A slider holds two puzzle pieces together across a cut and runs along them as it turns. You have its outer half. Datum: the puzzle's middle, z outward, the cut in the x-z plane.

Each piece has a rail 2.1 to 3.2 mm from the cut, up to radius 39.5, on a floor at radius 37. The rail is 8.8 mm long on the +y side and 14.4 on the -y side. Stay within 4.6 mm of the cut and radius 43, with 0.2 mm running gaps.

The next sliders, 18° away each way, have sides 4.6 mm from two cuts that cross ours at 63.4°. Twenty such joints make a ring, whose total slack must stay under 1.5 mm.

The inner half meets yours at radius 34.3, is 1 mm thick there, and must be fixed from the middle's side. One piece may pull outward with 30 N. 600,000 a year, no slides in the mould.

The ring's slack sets the ends. They lie parallel to the crossing cuts, 4.65 mm from them, which leaves 0.05 mm to each neighbour and 20 × 0.05 / sin 63.4° = 1.1 mm round the ring.

A plate from radius 39.7 to 41.5 lies over both rails. Hooks 1.2 mm thick drop behind them to radius 37.2, an overlap of 2.3 mm. They are 15 mm long on the -y side and 7.6 mm on the other, where the plate is shorter. With 30 N at a hook's outer edge, the 1.8 mm plate sees about 30 × 2.7 / (7.6 × 1.8² / 6) = 20 MPa, which PC carries easily.

Between the rails a stem of 6.5 × 3.8 mm reaches in to radius 34.3. The inner half is drawn up against its end, so the stem's length sets the running gap. A 1.45 mm hole along it takes a 1.7 × 6 mm thread-forming screw, with 5 mm of thread in the plastic.

Hooks, stem and hole all lie along the pull, so a plain two-part injection mould makes it.

The model, in CadQuery:

```python
"""Link head."""

from math import atan, degrees
import cadquery as cq

NEXT_FACE = degrees(atan(2))
STEP = 72  # one move
PLAY = 0.2
END_PLAY = 0.05
DRAFT = 0.5
ROOM = 62  # reaches past every piece
STEM_SIDE = 1.9
RAIL_FRONT = STEM_SIDE + PLAY
RAIL_BACK = RAIL_FRONT + 1.1
HOOK_FRONT = RAIL_BACK + PLAY
SLIDER_SIDE = HOOK_FRONT + 1.2
SHARP_ROUND, BLUNT_ROUND = 0.5, 1.8  # on acute and on obtuse corners
FOOT_TOP = 34.8
FLOOR = 37
RAIL_TOP = 39.5
HEAD_TOP = 41.5
HOOK_TIP, HEAD_UNDER = FLOOR + PLAY, RAIL_TOP + PLAY
CENTRE_HOOK, CORNER_HOOK, LINK_STEM = 15, 7.6, 6.5  # lengths
HOOK_ROUND = 1
KEY_DEPTH = 0.5
STEM_ROOT, STEM_END = HEAD_UNDER + 0.5, FOOT_TOP - KEY_DEPTH
PILOT = 1.45


def ball(radius):
    """A sphere about the puzzle's middle, its seam turned away from the piece."""
    return cq.Workplane("XY").sphere(radius).rotate((0, 0, 0), (0, 1, 0), 90)


def link_plate(under, top, gap, blunt=BLUNT_ROUND):
    """A link's curved plate: its ends lie parallel to the two cuts that cross its ring."""
    plate = (
        cq.Workplane("XY", origin=(0, 0, top))
        .rect(ROOM, 2 * SLIDER_SIDE)
        .extrude(under - 3 - top, taper=DRAFT)
    )
    for side in (1, -1):
        kept = (
            cq.Workplane("XZ", origin=(0, -(SLIDER_SIDE + gap), 0))
            .rect(2 * ROOM, 2 * ROOM)
            .extrude(ROOM)
            .rotate((0, 0, 0), (0, 0, 1), -side * NEXT_FACE)
            .rotate((0, 0, 0), (0, 1, 0), side * STEP / 4)
        )
        plate = plate.intersect(kept)
    plate = plate.faces("<Y").edges("not |X").fillet(SHARP_ROUND)
    plate = plate.faces(">Y").edges("not |X").fillet(blunt)
    return plate.intersect(ball(top)).cut(ball(under))


def link_stem():
    return (
        cq.Workplane("XY", origin=(0, 0, STEM_ROOT))
        .slot2D(LINK_STEM, 2 * STEM_SIDE)
        .extrude(STEM_END - STEM_ROOT, taper=DRAFT)
    )


# A slider's outer half: hooks reach down behind the rails, and a stem between them takes the screw.
channel = ball(HEAD_UNDER)
for side, length in ((1, CORNER_HOOK), (-1, CENTRE_HOOK)):
    outline = cq.Sketch().rect(length, 2 * (SLIDER_SIDE - HOOK_FRONT)).vertices().fillet(HOOK_ROUND)
    hook = (
        cq.Workplane("XY", origin=(0, side * SLIDER_SIDE, HEAD_UNDER))
        .placeSketch(outline)
        .extrude(FOOT_TOP - HEAD_UNDER, taper=DRAFT)
    )
    channel = channel.cut(hook)

result = (
    link_plate(HOOK_TIP, HEAD_TOP, END_PLAY)
    .cut(channel)
    .union(link_stem())
    .cut(cq.Workplane("XY").circle(PILOT / 2).extrude(ROOM))
)
```
